1,200 a year, for the outer half of a mower's wheel gearbox. It holds the bearing next to the wheel and keeps wet grass out of the grease.

Datum: wheel axis and the gearbox's mounting face; z runs outboard, y up. The case meets the cover at z = 42.4, gasket included. The case is open there within 56 mm of the wheel axis, 39.5 mm of (41.2, 43.7) and 48.5 mm of (0, 52), inside a 5 mm rim, and the cover must close all of it; the first gear pair, from the motor, ends at z = 41. The case has M5 threads at (±72, 12), (0, -67), (-38, 90) and (48, 89), and tight 4 mm dowels at (±50, -39). Inside, a 106.6 mm gear turns on the wheel axis up to z = 59, and an 18.4 mm pinion at (41.2, 43.7) up to z = 60. Their outer bearings are 47 x 12 and 26 x 8, inner faces at z = 61, with 0.2 mm of end play. A 40 x 7 seal runs on the 24 mm shaft. The wheel hub turns from z = 85 outward. The wheel load puts 1.7 kN on the large bearing.

Sand-cast A356 suits the number and the shape: a 6.6 mm flange, a domed room over the gear and two bearing bosses, all with draft, and milled inside, at the joint and under the screw heads.

The room has a radius of 56, which leaves more than 2 mm round the gear. Its ceiling is 5 mm thick. Both bearing seats are 0.2 mm deeper than the rings, which gives the end play. On 47 x 12 mm, 1.7 kN is only 3 MPa, so the aluminium needs no steel sleeve.

The seal goes in from inside and stops against a 2.5 mm lip with a 30 mm bore. The lip shields it from grass wound round the shaft. The nose ends at z = 83, 2 mm short of the hub. The pinion's bearing sits in a blind boss, so that side needs no seal. Dowel holes have 0.03 mm of play, because the pins are tight in the case.

The part in CadQuery (millimetres):

```python
"""Gear cover. With stock: the casting, before it is machined."""

import math
import cadquery as cq

CLEAR = {3: 3.4, 4: 4.5, 5: 5.5, 6: 6.6, 8: 9, 10: 11}  # clearance holes
MOTOR_RISE = 52
PINION_TEETH = 12
FIRST_MODULE, FIRST_TEETH = 1, 72
SECOND_MODULE, SECOND_TEETH = 1.25, 84
FIRST_CENTRES = FIRST_MODULE * (PINION_TEETH + FIRST_TEETH) / 2
SECOND_CENTRES = SECOND_MODULE * (PINION_TEETH + SECOND_TEETH) / 2
COUNTER_Y = (SECOND_CENTRES**2 - FIRST_CENTRES**2 + MOTOR_RISE**2) / (2 * MOTOR_RISE)
COUNTER = (math.sqrt(SECOND_CENTRES**2 - COUNTER_Y**2), COUNTER_Y)
MOTOR_AT = (0, MOTOR_RISE)
CASE_ROOMS = [((0, 0), 56), (COUNTER, 39.5), (MOTOR_AT, 48.5)]
CASE_WALL, CASE_DRAFT, CASE_BLEND, EAR_BLEND, CAST_R = 5, 1.5, 7, 14, 2
MOUNTS = [(72, 12), (-72, 12), (0, -67)]
MOUNT_R = 13
EARS, DOWELS, EAR_R = [(-38, 90), (48, 89)], [(-50, -39), (50, -39)], 7
COVER_SCREWS = MOUNTS + EARS
DOWEL_D = 4
CASE_FACE = 42
SPOT_D = 10
SPOT_DEPTH = 1.5
GASKET_T, GASKET_SQUEEZE = 0.5, 0.06
COVER_FACE, COVER_FLANGE, COVER_CEILING, COVER_TOP, COVER_NOSE = CASE_FACE + GASKET_T - GASKET_SQUEEZE, 49, 61, 66, 83
COVER_ROOMS = [((0, 0), 56), (COUNTER, 16.5)]
COUNTER_BEARING = (10, 26, 8)
OUTER_BEARING = (25, 47, 12)
SEAL_D = 40
SEAL_Z = 80.5
SEAL_LIP_D = 30
SEAT_WALL, SEAT_RELIEF, SEAT_PLAY = 5, 1, 0.01  # metal round a bearing; the floor is relieved under its inner ring; H7, so that the outer ring slides in
END_PLAY = 0.2


def lobes(z, circles, blend):
    """The outline at height z round circles (centre, radius), taken anticlockwise, with a hollow blend from each to the next."""
    blends = []
    for (a, ra), (b, rb) in zip(circles, circles[1:] + circles[:1]):
        a, b = cq.Vector(*a), cq.Vector(*b)
        way, apart = (b - a).normalized(), (b - a).Length
        along = ((ra + blend) ** 2 - (rb + blend) ** 2 + apart**2) / (2 * apart)
        centre = a + way * along + cq.Vector(way.y, -way.x) * math.sqrt((ra + blend) ** 2 - along**2)
        blends.append((a + (centre - a).normalized() * ra, b + (centre - b).normalized() * rb, centre))
    first = blends[0][0]
    shape = cq.Workplane("XY", origin=(0, 0, z)).moveTo(first.x, first.y)
    for (start, end, centre), (after, _, _) in zip(blends, blends[1:] + blends[:1]):
        middle = centre + ((start + end) * 0.5 - centre).normalized() * blend
        shape = shape.threePointArc(middle, end).tangentArcPoint(after, relative=False)
    return shape.close()


def case_outline(z):
    """The joint face of gearcase, gasket and cover."""
    wheel, counter, motor = [(p, r + CASE_WALL) for p, r in CASE_ROOMS]
    mounts, ears, dowels = [(p, MOUNT_R) for p in MOUNTS], [(p, EAR_R) for p in EARS], [(p, EAR_R) for p in DOWELS]
    return lobes(z, [wheel, mounts[2], wheel, dowels[1], wheel, mounts[0], counter, ears[1], motor, ears[0], motor, mounts[1], wheel, dowels[0]], EAR_BLEND)


def boss(d, low, high, draft=2):
    """A cast boss that is d across at its top, with a fillet at its foot."""
    foot = d / 2 + (high - low) * math.tan(math.radians(draft))
    rim = foot + 1.5 * CAST_R
    return (
        cq.Workplane("XZ")
        .polyline([(0, low - 1), (rim, low - 1), (rim, low), (foot, low), (d / 2, high), (0, high)])
        .close()
        .revolve(360, (0, 0, 0), (0, 1, 0))
        .faces("%CONE")
        .edges("%CIRCLE")
        .fillet(CAST_R)
    )


def cone(bottom_r, top_r, height, at, z):
    """An upright cone that stands at height z."""
    return cq.Solid.makeCone(bottom_r, top_r, height, cq.Vector(*at, z))


def cylinder(r, height, at, z):
    """An upright cylinder that stands at height z."""
    return cq.Solid.makeCylinder(r, height, cq.Vector(*at, z))


stock = 0

face, small, large = COVER_FACE - stock, COUNTER_BEARING, OUTER_BEARING
nose = boss(large[1] + 2 * SEAT_WALL - 1, COVER_TOP, COVER_NOSE)
dome = lobes(COVER_FLANGE, [(p, r + CASE_WALL - 1) for p, r in COVER_ROOMS], CASE_BLEND).extrude(COVER_TOP - COVER_FLANGE, taper=CASE_DRAFT)
room = lobes(face, COVER_ROOMS, CASE_BLEND).extrude(COVER_CEILING - face, taper=CASE_DRAFT)

cover = (
    case_outline(face)
    .extrude(COVER_FLANGE - face, taper=CASE_DRAFT)
    .union(dome)
    .faces(">Z")
    .edges()
    .fillet(CAST_R)
    .union(nose)
    .union(cq.Workplane(obj=cone(small[1] / 2 + SEAT_WALL + 1.5, small[1] / 2 + SEAT_WALL - 1, small[2] + CAST_R, COUNTER, COVER_TOP - CAST_R - 1)))
    .cut(room)
    .faces("|Z")
    .filter(lambda f: abs(f.Center().z - COVER_CEILING) < 0.1)
    .edges()
    .fillet(CAST_R)
)

if stock:
    cover = cover.cut(cone(SEAL_D / 2 - 1, SEAL_D / 2 - 2.5, COVER_NOSE - COVER_CEILING - CASE_WALL, (0, 0), COVER_CEILING))
    cover = cover.cut(cone(small[1] / 2 - 2, small[1] / 2 - 3, small[2] - 2, COUNTER, COVER_CEILING))
else:
    for at, (_, outer, width) in (((0, 0), large), (COUNTER, small)):
        cover = cover.cut(cylinder((outer + SEAT_PLAY) / 2, width + END_PLAY, at, COVER_CEILING))
        cover = cover.cut(cone(outer / 2 + 0.5, outer / 2, 0.5, at, COVER_CEILING))
    cover = (
        cover.cut(cylinder(small[1] / 2 - 3, small[2] + END_PLAY + SEAT_RELIEF / 2, COUNTER, COVER_CEILING))
        .cut(cylinder(SEAL_D / 2, SEAL_Z, (0, 0), 0))
        .cut(cone(SEAL_D / 2 + 0.6, SEAL_D / 2, 0.6, (0, 0), COVER_CEILING + large[2] + END_PLAY))
        .copyWorkplane(cq.Workplane("XY", origin=(0, 0, COVER_NOSE)))
        .cskHole(SEAL_LIP_D, SEAL_LIP_D + 1.2, 90)
        .copyWorkplane(cq.Workplane("XY", origin=(0, 0, COVER_FLANGE)))
        .pushPoints(COVER_SCREWS)
        .cboreHole(CLEAR[5], SPOT_D, SPOT_DEPTH)
        .pushPoints(DOWELS)
        .hole(DOWEL_D + 0.03)
    )

result = cover
```
